The middle slide of a motorised microscope stage links two crossed axes; 120 a year. Datum: its centre, z up.

Above, two guide rails 150 long run along y: backs at x ±52, seats z 8, M3 at x ±55.5, pitch 25. The table between them is flat at z 8 to x ±42, then rises at 45°. Below, everything repeats, turned over about the line x = −y.

- Screw housings bolt to the faces x −75 (M3 at y −22, −2.5, 17, z −2.5) and y 75 (x 22, 2.5, −17, z 2.5). Each pushes with up to 200 N.
- A 6 mm pin at the centre stops both axes.
- A sensor strip, 9 x 94, lies at x −36, underside z 2, M2 at y ±26; its twin lies below. Their wires leave at the rear, x −10.
- Four M4 screws under the stage, at ±25 square, are reached from above.

Load: 50 N, up to 65 mm off centre. The axes must be square.

Squareness comes first, so both pairs of guide seats are cut into one block of 6061-T6. The second face is located from the edges milled with the first.

The block is 150 mm square and 15 mm thick in the middle, 0.5 mm clear of the table and base. Ridges back the rails. They follow the table's 45° flank, so they are 9.5 mm wide at the root and only 1.5 at the top, and stand 8 mm high. A rail is thus held against a shoulder nearly as tall as itself.

The sensor strips lie in pockets 5.5 mm deep, one from either face. Where they cross, 4 mm of metal remain. A 6 mm hole brings the lower strip's wires up into a 7 mm channel that leads to the rear.

Four 8 mm holes pass the M4 heads and their key. The centre hole is 0.02 mm under size, so the stop pin is a press fit.

CAD program (FreeCAD, mm):

```python
"""Cross slide."""

import math
import FreeCAD as App
import Part
from FreeCAD import Vector

UP, DOWN, RIGHT = Vector(0, 0, 1), Vector(0, 0, -1), Vector(1, 0, 0)
PITCH = {2: 0.4, 2.5: 0.45, 3: 0.5, 4: 0.7, 5: 0.8, 6: 1, 8: 1.25}
COUNTERBORE = {2: 4.5, 2.5: 5, 3: 6, 4: 8, 5: 10, 6: 11, 8: 15}
DOWEL_GRIP = 0.02  # dowel holes in aluminium are reamed so much under size
STAGE_GUIDE = (18, 8, 150, 25, 3.5, 3, 4, 3)
GUIDE_GAP = 1.4
STAGE_HALF = 75
STAGE_H = 22
STAGE_GAP = 0.5
SLIDE_Z, TONGUE_HALF, RIDGE_X, GUIDE_X = 8, 42, 50, 52
STAGE_BOLTS = 25
STOP_PIN_D = 6
LIMIT_X, LIMIT_Z = -36, 2
LIMIT_BOARD, LIMIT_BOARD_SCREWS = (9, 94), (-26, 26)  # a strip with a Hall switch for each end of the travel
CHANNEL_AT = 10
CHANNEL_W = 7
GEARCASE_BOLTS, GEARCASE_BOLT_Z = (-22, -2.5, 17), -2.5


def tan(degrees):
    return math.tan(math.radians(degrees))


def both(*values):
    """Each value to either side of zero."""
    return [side * v for v in values for side in (-1, 1)]


def grid(xs, ys, zs):
    """Every point of these coordinates; each is a number or several."""
    xs, ys, zs = ([v] if isinstance(v, (int, float)) else v for v in (xs, ys, zs))
    return [Vector(x, y, z) for x in xs for y in ys for z in zs]


def row(middle, pitch, count):
    return [middle + (k - (count - 1) / 2) * pitch for k in range(count)]


def shifted(points, by):
    return [p + by for p in points]


def block(xs, ys, zs, r):
    """A block between limits, with the corners along z rounded."""
    (x0, x1), (y0, y1), (z0, z1) = sorted(xs), sorted(ys), sorted(zs)
    solid = Part.makeBox(x1 - x0, y1 - y0, z1 - z0, Vector(x0, y0, z0))
    return solid.makeFillet(r, [e for e in solid.Edges if e.BoundBox.ZLength > 1])


def bore(solid, points, way, d, depth):
    return solid.cut([Part.makeCylinder(d / 2, depth, p, way) for p in points])


def drill(solid, points, way, d, depth):
    """Blind holes that end in the drill's point."""
    solid = bore(solid, points, way, d, depth)
    return solid.cut([Part.makeCone(d / 2, 0, d / 2 / tan(59), p + way * depth, way) for p in points])


def tap(solid, points, way, m, depth):
    """Blind threads, with the core drilled three pitches further."""
    solid = bore(solid, points, way, m, depth)
    return drill(solid, points, way, m - PITCH[m], depth + 3 * PITCH[m])


def mirrored(corners):
    """A half outline and its other side."""
    return [*corners, *((-x, z) for x, z in reversed(corners))]


def rail_holes(guide):
    return row(0, guide[3], guide[2] // guide[3])


GUIDE_TOP = SLIDE_Z + STAGE_GUIDE[1]
TURN_OVER = App.Placement(Vector(0, 0, 0), App.Rotation(Vector(1, -1, 0), 180))
STAGE_BOLT_SPOTS = grid(both(STAGE_BOLTS), both(STAGE_BOLTS), 0)
INNER_RAIL_SPOTS = grid(both(GUIDE_X + STAGE_GUIDE[4]), rail_holes(STAGE_GUIDE), SLIDE_Z)
GEARCASE_SPOTS = grid(-STAGE_HALF, GEARCASE_BOLTS, GEARCASE_BOLT_Z)
STAGE_LIMIT_SPOTS = grid(LIMIT_X, LIMIT_BOARD_SCREWS, LIMIT_Z)
CROSSING_SPOT = Vector(-CHANNEL_AT, CHANNEL_AT, 0)

face, seat = SLIDE_Z - STAGE_GAP, GUIDE_X + (STAGE_GUIDE[0] - GUIDE_GAP) / 2
corners = mirrored([
    (STAGE_HALF, -STAGE_H),
    (STAGE_HALF, face),
    (seat, face),
    (seat, SLIDE_Z),
    (GUIDE_X, SLIDE_Z),
    (GUIDE_X, GUIDE_TOP - STAGE_GAP),
    (RIDGE_X + STAGE_GAP, GUIDE_TOP - STAGE_GAP),
    (TONGUE_HALF + STAGE_GAP, face),
])
points = [Vector(x, -STAGE_HALF, z) for x, z in corners]
half = Part.Face(Part.makePolygon(points + points[:1])).extrude(Vector(0, 2 * STAGE_HALF, 0))
half = half.cut(block(row(LIMIT_X, LIMIT_BOARD[0] + 1, 2), both(LIMIT_BOARD[1] / 2 + 2), (LIMIT_Z, SLIDE_Z), 3.5))
half = half.cut(block((LIMIT_X, CHANNEL_W / 2 - CHANNEL_AT), row(CHANNEL_AT, CHANNEL_W, 2), (LIMIT_Z, SLIDE_Z), 3))
half = tap(half, INNER_RAIL_SPOTS, DOWN, 3, 6)
half = tap(half, STAGE_LIMIT_SPOTS, DOWN, 2, 4)
half = tap(half, GEARCASE_SPOTS, RIGHT, 3, 7)
half = half.removeSplitter()

slide = half.common(half.transformed(TURN_OVER.toMatrix()))
slide = slide.cut(block(row(-CHANNEL_AT, CHANNEL_W, 2), (CHANNEL_AT - CHANNEL_W / 2, STAGE_HALF + CHANNEL_W), (LIMIT_Z, SLIDE_Z), 3))
slide = bore(slide, [CROSSING_SPOT + DOWN * STAGE_H], UP, CHANNEL_W - 1, 2 * STAGE_H)
slide = bore(slide, shifted(STAGE_BOLT_SPOTS, DOWN * STAGE_H), UP, COUNTERBORE[4], 2 * STAGE_H)
slide = bore(slide, [DOWN * STAGE_H], UP, STOP_PIN_D - DOWEL_GRIP, 2 * STAGE_H)

result = slide.removeSplitter()
Part.show(result)
```
